This part joins a driven wheel to its bearings and drive joint on an outdoor robot with four such wheels; 600 a year. Distances run inward from the wheel's seating face. The wheel has a 36 mm centring bore, free for 4.2 mm, and an 8 mm thick pad that three M8 × 16 bolts pass on a 60 mm circle. Two 20 × 42 × 12 mm bearings, with a 2 mm spacer between, occupy 14 to 40 mm. The joint's end face bears on the inner one at 40 mm; its 14 mm square bore is 16 mm deep, and a 5 mm pin crosses it at 48 mm. The drive peaks at 34 N m. A skid turn pushes the tyre sideways with 150 N at 155 mm radius, and bumps reach 630 N. Water and grit surround it.

Flange, bearing seat and drive end share one axis, so they are one piece of C45, turned, then milled and drilled, and zinc-plated with the journal masked: 0.008 mm of zinc would add 0.016 mm to its diameter and make the bearings' fit too tight.

The wheel centres on a 35.9 mm spigot, 4 mm high. Its bolts have 8 mm left after the pad, so the 78 mm flange is 8 mm thick and tapped right through.

Behind it a 26 mm collar stops the outer bearing's inner ring. The journal is 20.01 mm, a light press fit. It ends 0.1 mm short of the bearings, so the joint bears on the ring and not on the shaft's shoulder.

The last 15 mm are a 13.97 mm square that drives by its flats; the cross pin only keeps the joint on. At the square's root the torque gives 34,000 / (0.208 × 13.97³) = 60 MPa of shear. The skid load bends the journal with 150 × 155 / 785 = 30 MPa. Both are modest for C45. A chamfered tip helps the joint on.

CAD program (build123d, mm):

```python
"""Hub. The wheel's seating face is z = 0 and z points outward, so distances inward from that face are negative here."""

from math import cos, radians, sin
from build123d import *

RIM_PILOT = 36
SPOKES = 3
ARM_L = 95
ARM_DROOP = 30
ARM_SPAN = ARM_L * cos(radians(ARM_DROOP))
JOINT_Y = 174
JOINT_L = 30
SHAFT_D = 14
WHEEL_BEARING, SPACER_L, SHAFT_PRESS = (20, 42, 12), 2, 0.01  # sealed; k5 on the shaft
BEARING_Y = JOINT_Y + ARM_SPAN + JOINT_L
BEARINGS_L = 2 * WHEEL_BEARING[2] + SPACER_L
HUB_Y, HUB_D, HUB_T, HUB_COLLAR, HUB_PILOT_L, WHEEL_PCD = BEARING_Y + BEARINGS_L + 14, 78, 8, 26, 4, 60
STUB_L, STUB_D, CROSS_PIN_D, CROSS_PIN_AT = 15, WHEEL_BEARING[0] - 1, 5, 8  # the stub's square (DIN 808 bore V 14) drives, and the pin only retains
HIGH = (Align.CENTER, Align.CENTER, Align.MAX)


def circle_of(d, count, start=0):
    return [(d / 2 * cos(radians(start + 360 * k / count)), d / 2 * sin(radians(start + 360 * k / count))) for k in range(count)]


def outline(points, plane=Plane.XY, radius=0):
    """A sketch through the points; a third number in a point rounds that corner."""
    corners = [p[:2] for p in points]
    if sum(a[0] * b[1] - b[0] * a[1] for a, b in zip(corners, corners[1:] + corners[:1])) < 0:
        corners.reverse()
    with BuildSketch(plane) as sketch:
        Polygon(*corners, align=None)
        for p in points:
            if r := p[2] if len(p) > 2 else radius:
                fillet(sketch.vertices().sort_by_distance((p[0], p[1], 0))[0], r)
    return sketch.sketch


def turned(profile):
    """A solid of revolution about z, from (diameter, z) corners."""
    with BuildPart() as part:
        revolve(outline([(p[0] / 2, *p[1:]) for p in profile], Plane.XZ), Axis.Z)
    return part.part


HUB_SEAT = (BEARING_Y - HUB_Y + 0.1, BEARING_Y + BEARINGS_L - HUB_Y)
HUB_TIP, HUB_PIN, STUB_SQUARE = HUB_SEAT[0] - STUB_L, BEARING_Y - HUB_Y - CROSS_PIN_AT, SHAFT_D - 0.03
HUB_JOURNAL = WHEEL_BEARING[0] + SHAFT_PRESS
HUB_INNER = [(STUB_D - 5, HUB_TIP), (STUB_D, HUB_TIP + 2.5), (STUB_D, HUB_SEAT[0]), (HUB_JOURNAL, HUB_SEAT[0] + 0.5), (HUB_JOURNAL, HUB_SEAT[1]),
             (HUB_COLLAR, HUB_SEAT[1]), (HUB_COLLAR, -HUB_T), (HUB_D - 1, -HUB_T), (HUB_D, 0.5 - HUB_T)]
HUB_OUTER = [(RIM_PILOT - 1.7, HUB_PILOT_L), (RIM_PILOT - 0.1, HUB_PILOT_L - 0.8), (RIM_PILOT - 0.1, 0), (HUB_D - 1, 0), (HUB_D, -0.5)]
WHEEL_BOLTS = circle_of(WHEEL_PCD, SPOKES, 180 / SPOKES)

with BuildPart() as part:
    add(turned([(0, HUB_TIP), *HUB_INNER, *HUB_OUTER[::-1], (0, HUB_PILOT_L)]))
    with Locations((0, 0, HUB_TIP)), PolarLocations(STUB_SQUARE / 2, 4):
        Box(STUB_D, STUB_D, STUB_L, align=(Align.MIN, Align.CENTER, Align.MIN), mode=Mode.SUBTRACT)
    with Locations(*WHEEL_BOLTS):
        Cylinder(4, HUB_T, align=HIGH, mode=Mode.SUBTRACT)
    with Locations((0, 0, HUB_PIN)):
        Cylinder(CROSS_PIN_D / 2, SHAFT_D, rotation=(0, 90, 0), mode=Mode.SUBTRACT)

result = part.part
```
